Design the sliding base of a cassette deck's drawer, 10,000 a year. Datum, drawer shut: u from its middle, y back from the deck's front, z up from the shelf.

Fixed rails, y 24–324, have grooves z 21.95–23.51, from u ±72.5 out to ±78.3. Travel is 130 mm forward, limited both ways by a fixed M4 screw at (0,170), reaching z 16. Another at (-30,170) locks it for transport. The deck's floor is at z 9.2.

It carries:
- face: 2.9 mm screws at u ±72, z 38/55; bosses end at y 18
- wires to the face (5 mm bundle): u 36, z 23
- transport: (±55,78/140), underside z 43.5
- board: (±53,179/297), underside z 21.5
- rack: u 68.25, foot z 23.2, 2.2 mm screws at y 172/239/306
- M3 capstan thrust screw (24,65); stator screws (24,38/92), foot z 14.7
- M4 cable clip post (-45,308)

Open, a hand presses the face with 20 N, 157 mm ahead of the rails.

The frame must run in two thin grooves and stay straight under a hand 157 mm ahead of them. I stamp it from 1.21 mm galvanised strip and fold it into a hat section: a low floor with a raised lip each side. A flat sheet of that width would sag more than 5 mm under 20 N; the folded one is about 100 times as stiff and sees about 10 MPa at the rails' front ends.

The lips reach u ±78, which leaves 0.3 mm a side, and 0.35 mm in height. The rack stands on one of them.

A slot 134 mm long and 5 mm wide meets the 4 mm stop screw at both ends, so it gives exactly 130 mm.

The front turns up into a 153 × 40 mm flange for the face; the bend sees about 18 MPa. Its screw holes are 3.8 mm, wide enough to centre the face in its opening. The wires pass through an 8 mm hole for a grommet.

Thrust and stator screws use tapped collars drawn downward, 2.4 mm long in all. The posts clinch into plain holes.

CAD program (CadQuery, mm):

```python
"""Drawer frame."""

import cadquery as cq

T = 1.21
M4_HOLE = 4.5
COLLAR = 1.2
FLANGE_Y, FACE_SCREWS = 18, [(u, z) for u in (-72, 72) for z in (38, 55)]
STROKE, FRAME_Z, FRAME_U, LIP_Z, LIP_U, FRAME_END = 130, 13.5, 63, 22, 78, 316
FRAME_TOP, CABLE_HOLE = FRAME_Z + T, (36, 23)
DRIVE_Y = 174
RACK_U = 68.25
RACK_Y, RACK_SCREWS = DRIVE_Y - 10, (8, 75, 142)
STOP_Y = 170
TRANSIT = (-30, STOP_Y)
CONTROL = (0, 238)
CONTROL_SCREWS = [(a, b) for a in (-53, 53) for b in (-59, 59)]
DRAWER_CLIP = (-45, 308)
CLIP_POST_D = 7.1
GROMMET_HOLE = 8
HUB_Y = 96
CAPSTAN = (24, HUB_Y - 31)
POST_U = 55
PLATE_POSTS = [(u, y) for u in (-POST_U, POST_U) for y in (78, 140)]
STATOR_EAR = 27


def facing(y):
    """The plane at this depth, seen from the front: its axes are x and z."""
    return cq.Plane.named("XZ", origin=(0, y, 0))


def level(z):
    """The level plane at z, looking up, with the product's x and y."""
    return cq.Plane.named("XY", origin=(0, 0, z))


def bent(plane, outline, length, inside, outside):
    """Sheet with this outline; the inside radius of its bends is one thickness."""
    sheet = cq.Workplane(plane).polyline(outline).close().extrude(length)
    for corners, radius in ((inside, T), (outside, 2 * T)):
        middles = [plane.toWorldCoords((a, b, length / 2)) for a, b in corners]
        sheet = (
            sheet.edges()
            .filter(lambda e: any((e.Center() - m).Length < 0.01 for m in middles))
            .fillet(radius)
        )
    return sheet


def rods(plane, points, d, depth):
    """Round rods from a face inward, to cut holes or to add."""
    return cq.Workplane(plane).pushPoints(points).circle(d / 2).extrude(-depth)


def around(centre, offsets):
    return [(centre[0] + a, centre[1] + b) for a, b in offsets]


STATOR_SCREWS = around(CAPSTAN, [(0, -STATOR_EAR), (0, STATOR_EAR)])

start = FLANGE_Y + 5
inner_u, lip_top = FRAME_U - T, LIP_Z + T

# channel with a lip on each side
channel = bent(
    facing(FRAME_END),
    [
        (-LIP_U, LIP_Z), (-FRAME_U, LIP_Z), (-FRAME_U, FRAME_Z),
        (FRAME_U, FRAME_Z), (FRAME_U, LIP_Z), (LIP_U, LIP_Z),
        (LIP_U, lip_top), (inner_u, lip_top), (inner_u, FRAME_TOP),
        (-inner_u, FRAME_TOP), (-inner_u, lip_top), (-LIP_U, lip_top),
    ],
    FRAME_END - start,
    inside=[(s * u, z) for s in (-1, 1) for u, z in ((FRAME_U, LIP_Z), (inner_u, FRAME_TOP))],
    outside=[(s * u, z) for s in (-1, 1) for u, z in ((FRAME_U, FRAME_Z), (inner_u, lip_top))],
)

# bend from the floor up to the face
flange = bent(
    cq.Plane.named("YZ", origin=(5 - FRAME_U, 0, 0)),
    [
        (FLANGE_Y, 30), (FLANGE_Y, FRAME_Z), (start + 5, FRAME_Z),
        (start + 5, FRAME_TOP), (FLANGE_Y + T, FRAME_TOP), (FLANGE_Y + T, 30),
    ],
    2 * FRAME_U - 10,
    inside=[(FLANGE_Y + T, FRAME_TOP)],
    outside=[(FLANGE_Y, FRAME_Z)],
)

face = (
    cq.Workplane(facing(FLANGE_Y))
    .center(0, 40)
    .rect(153, 40)
    .extrude(-T)
    .edges("|Y")
    .fillet(2)
)

slot = (
    cq.Workplane(level(FRAME_Z))
    .center(0, STOP_Y + STROKE / 2)
    .slot2D(STROKE - 1 + 5, 5, 90)  # its ends meet the stop screw
    .extrude(T)
)

frame = (
    channel.union(flange)
    .union(face)
    .cut(rods(facing(FLANGE_Y), FACE_SCREWS, 3.8, T))  # wide, to centre the face in its opening
    .cut(rods(facing(FLANGE_Y), [CABLE_HOLE], GROMMET_HOLE, T))
    .cut(slot)
    .cut(rods(level(FRAME_TOP), PLATE_POSTS + around(CONTROL, CONTROL_SCREWS), 4.2, T))
    .cut(rods(level(FRAME_TOP), [DRAWER_CLIP], CLIP_POST_D, T))
    .cut(rods(level(FRAME_TOP), [TRANSIT], M4_HOLE, T))
    .cut(rods(level(LIP_Z + T), [(RACK_U, RACK_Y + y) for y in RACK_SCREWS], 2.4, T))
)

# collars drawn out of the sheet and tapped M3, as long in all as a nut
collars = [CAPSTAN] + STATOR_SCREWS
frame = frame.union(rods(level(FRAME_Z), collars, 3 + T, COLLAR))
frame = frame.cut(rods(level(FRAME_TOP), collars, 3, COLLAR + T))

result = frame
```
